- Front half of the case of a three-pole, 1200 A breaker.
- In mm: x from the handle's pivot, y from the centreline, z from the breaker's back.
- Base: x −205 to 201, 209 wide, rim at z 78. Tapping screws of 4.8 enter it at x −76 and 140, y ±35.
- Steel front panel: z 137 to 138.5, opening 260 x 192 centred at x −27.
- Handle: pivot at z 73.5, swing ±16.5°, grip 14 x 40, shield radius 60.75.
- Crossbar: journals of 16.5 diameter at x 6, z 51. Trip bar: journals of 9 diameter at x 37.5, z 78. The cover keeps both in the base.
- Load straps: 44.45 wide, tops at z 25.7. The cover shuts the slots above them.
- Poles at y 0 and ±69.85. Arc chutes: 53 wide, x −124 to −58, tops at z 106.
- Trip board: 57 x 160, front at z 122, with seven dials, a data port and a test button. Its solenoid kicks it forward with 35 N.
- Terminal and mounting screws are reached from the front.
- A sensor lead enters at one side.
- Hot arc gas in faults up to 65 kA.
- 4,000 a year.

This cover must insulate, keep arc gas in its place and give access to the breaker's screws and settings. I press it from glass-filled polyester (BMC), which holds its shape near an arc. Most walls have half a degree of draft.

- **Face:** a field of 258 x 186 mm, raised 6 mm. It passes through the steel panel and stands 1.5 mm proud, while the shoulder stays 3 mm behind.
- **Poles:** three chambers 60 mm wide. Tongues on the walls between them enter the base by 5 mm, which hinders gas from crossing. A partition screens the trip unit from it, and ribs hold the chutes down.
- **Handle window:** 62 x 42 mm, with ends that lean 16.5° as the handle does. A vault inside clears the handle's shield by 0.4 mm, and the shield closes the window. The load end stands at x 30, which leaves the grip about 0.7 mm at the full 16.5° that way. At x 29 the grip would run about 0.2 mm into the window's lower edge.
- **Trip board:** two screw posts, and two plain posts that take the solenoid's kick.
- **Access:** wells over all case, terminal and mounting screws, and a 3.5 mm notch in the rim for the lead.

CAD program (CadQuery, mm):

```python
"""Main case cover."""

from math import radians, tan
import cadquery as cq

INCH = 25.4
MODULE = 1.375 * INCH
DRAFT, SHUT_OFF = 0.5, 3  # degrees, on moulded walls and where mould steel shuts on steel
PILOT = {2.9: (2.5, 1.1)}  # a tapping screw's hole in glass polyester, and the depth of its lead-in
CLEAR = {6: 6.6}  # clearance holes
SIDES = (-1, 1)
CROSSBAR = (4, 0)
HANDLE_PIVOT = (0, 15)
TRIP_BAR = (25, 18)
JOURNAL = 5.5
TRIP_JOURNAL = 3
SHIELD = (38, 40.5)
LEVER_T = 3.5
BAIL_W = 3.6
THROW = 16.5
SHIELD_GAP = 0.4
SHOULDER = 6
CEILING = 9.5
BOARD_TOP = 18
DIAL_STEPS, DIAL_TURN, TICK = 8, 210, (1.6, 0.5, 0.3)
DIAL_D = 6
PORT = (4, 9)
LEAD_NOTCH = 3.5
BOARD_SCREW = (2.9, 9.5)
LUG_TIER = 31.75

# The three-pole breaker: X from line to load end with 0 at the handle, Z from its back
k, pitch, width, depth = 1.5, 2 * MODULE, 209, 140
ends, cavity, chamber, pocket = (-205, 201), (-124, 123), 30, 28.5
wall, floor, axis = 5, 13, 51
boss, case_screw, screw_seat = 12.5, (4.8, 25), 12
mount, mount_screw = 186, (6, 100)
terminal, bolt, block_size = -178, 12, (38.1, 44.45)
load_t, line_w, load_w = 12.7, 44.45, 44.45
lug_x, lug, wire_screw = 148, (2 * LUG_TIER, 54, 88), 20
chute, chute_end, chute_top = 26.5, -58, 106
sensor_x, partition, bail = 92, (57.8, 61.2), 26.6
board_rests = [(83, 14.5), (114, -18)]

poles = (pitch, 0, -pitch)
walls = [s * pitch / 2 for s in SIDES]
p = axis + TRIP_BAR[1] * k  # the parting
load_top = floor + load_t
lever_top = p + LEVER_T * k
inside = pitch + chamber

# The cover's face
field, window, surround = (-156, 102, 186), (-32, 30, 42), (-48, 47, 78, 8)
face_screws, end_screws, screw_well = [(-76, 35)], [(140, 35)], 12
face_holes = [(-24, 74, 4), (-17, 65, 4), (-24, 56, 4)]
button, button_d = (78, -58), 7
dials = [(75, y) for y in (39, 22, 5, -12)] + [(88, y) for y in (39, 5, -12)]
port, door, board = (93, 72), (78, -39, 10, 18), (62.5, 119.5, 160, 98)

# x and y of the screw of each cable bore of a lug
wire_ways = [(x, s * (lug[1] / 4 - 0.5)) for x in (lug[0] / 2, 0) for s in SIDES]


def drafted(x0, x1, width, z0, z1, ys=(0,), radius=0, draft=DRAFT):
    """Moulded blocks or pockets about each of ys, which narrow from z0 to z1."""
    profile = cq.Sketch().rect(x1 - x0, width)
    if radius:
        profile = profile.vertices().fillet(radius)
    return (
        cq.Workplane("XY", origin=(0, 0, z0))
        .pushPoints([((x0 + x1) / 2, y) for y in ys])
        .placeSketch(profile)
        .extrude(z1 - z0, taper=draft)
    )


def posts(points, diameter, z0, z1):
    """Moulded round posts or wells, of this diameter at their narrow end z1."""
    height = abs(z1 - z0)
    cone = cq.Solid.makeCone(
        diameter / 2 + height * tan(radians(DRAFT)), diameter / 2, height,
        pnt=cq.Vector(0, 0, z0), dir=cq.Vector(0, 0, z1 - z0))
    return cq.Workplane("XY").pushPoints(points).eachpoint(lambda loc: cone.moved(loc))


def mirrored(points):
    return [(x, s * y) for x, y in points for s in SIDES]


BARRIER_SLOT = 4.5
LOAD_SLOT = 5
MOUNT_SEAT = 12
PIGTAIL = (sensor_x + 16, width / 2)
CHUTE_RIB = 2.8  # from a chute to the far side of the rib that keeps it in
CAP_HEAD = {6: 10}


def case_block(z):
    """The outside of a base or cover, from the parting to z. The slots between the terminals lengthen the creepage path and take phase barriers."""
    (line, load), inset = ends, abs(z - p) * tan(radians(SHUT_OFF))
    barrier_root = terminal + block_size[0] / 2
    profile = [(line, p), (load, p), (load - inset, z), (line + inset, z)]
    block = (
        drafted(line - 2, load + 2, width, p, z)
        .intersect(cq.Workplane("XZ").polyline(profile).close().extrude(width, both=True))
        .edges("not #Z")
        .fillet(2)
    )
    for x0, x1 in ((line - 5, barrier_root), (load - LOAD_SLOT * k, load + 5)):
        block = block.cut(drafted(x0, x1, BARRIER_SLOT + 2 * abs(z - p) * tan(radians(DRAFT)), z, p, walls))
    return block


def tongues():
    """The stretches of the walls between the poles on which the cover's tongue enters the base, to hinder arc gas from crossing."""
    gaps = [(CROSSBAR[0] * k, (JOURNAL + 2) * k), (TRIP_BAR[0] * k, (TRIP_JOURNAL + 2) * k)]
    gaps += [(x, 1.5 * case_screw[0]) for x, _ in face_screws]
    stops = [cavity[0]] + [x + s * half for x, half in sorted(gaps) for s in SIDES]
    return list(zip(stops[::2], stops[1::2]))


def cut_chambers(body, z, chute_z):
    """The rooms of the three poles, from the parting to z. A partition screens the electronic trip unit from the arcs' gas."""
    line, load = cavity
    return (
        body
        .cut(drafted(ends[0] - 2, line - wall, 2 * pocket, p, z, poles))
        .cut(drafted(line - wall - 2, line + 2, line_w + 1.5, p, chute_z, poles))
        .cut(drafted(line - 0.6, chute_end + 0.6, 2 * chute + 1.4, p, z, poles))
        .cut(drafted(chute_end - 2, chute_end + CHUTE_RIB + 2, line_w + 2, p, z, poles))
        .cut(drafted(chute_end + CHUTE_RIB, partition[0], 2 * chamber, p, z, poles))
        .cut(drafted(partition[1], load, 2 * chamber, p, z, poles))
        .cut(drafted(load + wall, ends[1] + 2, 2 * pocket, p, z, poles))
    )


(line, load), top = cavity, depth
shoulder, pivot_z, (w0, w1, window_w), step = top - SHOULDER, axis + HANDLE_PIVOT[1] * k, window, surround[3]
ceiling, bar_x, journal = top - CEILING, CROSSBAR[0] * k, JOURNAL * k
sill = pivot_z + 28 * k
flare = (top + step - sill) * tan(radians(THROW))

cover = (
    case_block(shoulder)
    .union(drafted(*field, shoulder, top, radius=2))
    .union(drafted(*surround[:3], top, top + step, radius=2))
)

# Inside
cover = cut_chambers(cover, ceiling, chute_top + 0.2)
for rib in ((line - 2, line + 3 * k), (chute_end - 3 * k, chute_end + 1.5)):  # they hold the chutes down and turn the gas into them
    cover = cover.union(drafted(*rib, 2 * chute + 2, ceiling + 1, chute_top + 0.1, poles))
cover = cover.union(drafted(w0 - 3, w1 + 3, 2 * chamber + 1, ceiling + 1, pivot_z + 29 * k))

# the vault over the handle's shield
vault = drafted(chute_end + 0.1, partition[0], 2 * chamber, p, top).intersect(
    cq.Workplane("XZ", origin=(0, 0, pivot_z)).circle(SHIELD[1] * k + SHIELD_GAP).extrude(width / 2, both=True))
cover = cover.cut(vault)

board_screws = mirrored([((board[0] + board[1]) / 2, board[3] / 2)])
pilot, lead = PILOT[BOARD_SCREW[0]]
board_z = top - BOARD_TOP
cover = (
    cover
    .cut(drafted(partition[1], load, 2 * inside - 2, p, ceiling))
    .cut(drafted(partition[0] - 1, partition[1] + 1, BAIL_W * k + 1, p, lever_top + 0.4, [s * bail for s in SIDES]))
    .union(posts(board_screws, 7, ceiling + 1, board_z))
    .union(posts(board_rests, 4, ceiling + 1, board_z))  # they take the solenoid's kick and the push on the sensors' plug
    .cut(cq.Workplane("XY", origin=(0, 0, board_z)).pushPoints(board_screws).circle(pilot / 2).extrude(ceiling + 1 - board_z))
    .cut(posts(board_screws, BOARD_SCREW[0] + 0.2, board_z, board_z + lead))
)

cover = cover.union(drafted(bar_x - journal, bar_x + journal, pitch - 2 * chamber - 0.4, p, axis + journal + 0.2, walls))
for tongue in tongues():
    cover = cover.union(drafted(*tongue, 0.7 * wall, p, p - wall, walls))
# The walls that a load strap passes in a slot, which a blade of the cover shuts
for x0, x1 in (partition, (load, load + wall)):
    cover = cover.union(drafted(x0 + 0.1, x1 - 0.1, load_w + 1, p, load_top + 0.6, poles))
# Lets in the neutral sensor's lead
cover = cover.cut(drafted(PIGTAIL[0] - LEAD_NOTCH / 2, PIGTAIL[0] + LEAD_NOTCH / 2, 4 * wall, p, p + LEAD_NOTCH, [PIGTAIL[1]], draft=SHUT_OFF))
cover = (
    cover
    .union(posts(mirrored(face_screws), screw_well + 5, ceiling + 1, p + screw_seat - 3))
    .union(posts(mirrored(face_screws), boss, ceiling + 1, p))
    .cut(cq.Workplane("XZ", origin=(TRIP_BAR[0] * k, 0, p)).circle(TRIP_JOURNAL * k + 0.15).extrude(pitch, both=True))
)

# Screws and terminals
for points, screw, well, seat in ((face_screws, case_screw[0] + 0.4, screw_well, screw_seat),
                                  (end_screws, case_screw[0] + 0.4, 2 * case_screw[0] + 0.2, screw_seat),
                                  ([(mount, pitch / 2)], CLEAR[mount_screw[0]], CAP_HEAD[mount_screw[0]] + 0.4, MOUNT_SEAT)):
    cover = cover.cut(posts(mirrored(points), screw, p, p + seat))
    cover = cover.cut(posts(mirrored(points), well, top, p + seat))
cover = cover.cut(posts([(terminal, y) for y in poles], 2 * bolt + 3, shoulder, ceiling - 1))
cover = cover.cut(posts([(lug_x + x, pole + y) for pole in poles for x, y in wire_ways], 0.75 * wire_screw, shoulder, ceiling - 1))

# Face
# the window's ends lean as the handle does
opening = drafted(w0 - 1, w1 + 1, window_w + 0.4, top + step, sill).intersect(
    cq.Workplane("XZ")
    .polyline([(w0, top + step), (w1, top + step), (w1 - flare, sill), (w0 + flare, sill)])
    .close()
    .extrude(window_w, both=True))
cover = cover.cut(opening)
for x, y, diameter in face_holes:
    cover = cover.cut(posts(mirrored([(x, y)]), diameter, top, top - 5))
cover = cover.cut(posts([button], button_d + 0.4, top, ceiling))
cover = cover.cut(posts(dials, DIAL_D + 0.3, top, ceiling - 1))
ticks = (
    cq.Workplane("XY")
    .polarArray(DIAL_D / 2 + TICK[0], 90 - DIAL_TURN / 2, DIAL_TURN, DIAL_STEPS)
    .rect(*TICK[:2])
    .extrude(-TICK[2])
)
for x, y in dials:
    cover = cover.cut(ticks.translate((x, y, top)))
cover = cover.cut(drafted(port[0] - PORT[0] / 2, port[0] + PORT[0] / 2, PORT[1], top, ceiling - 1, [port[1]], radius=1))
cover = cover.cut(cq.Workplane("XY", origin=(door[0], door[1], top)).slot2D(door[3], door[2], 90).extrude(-3))

result = cover
```
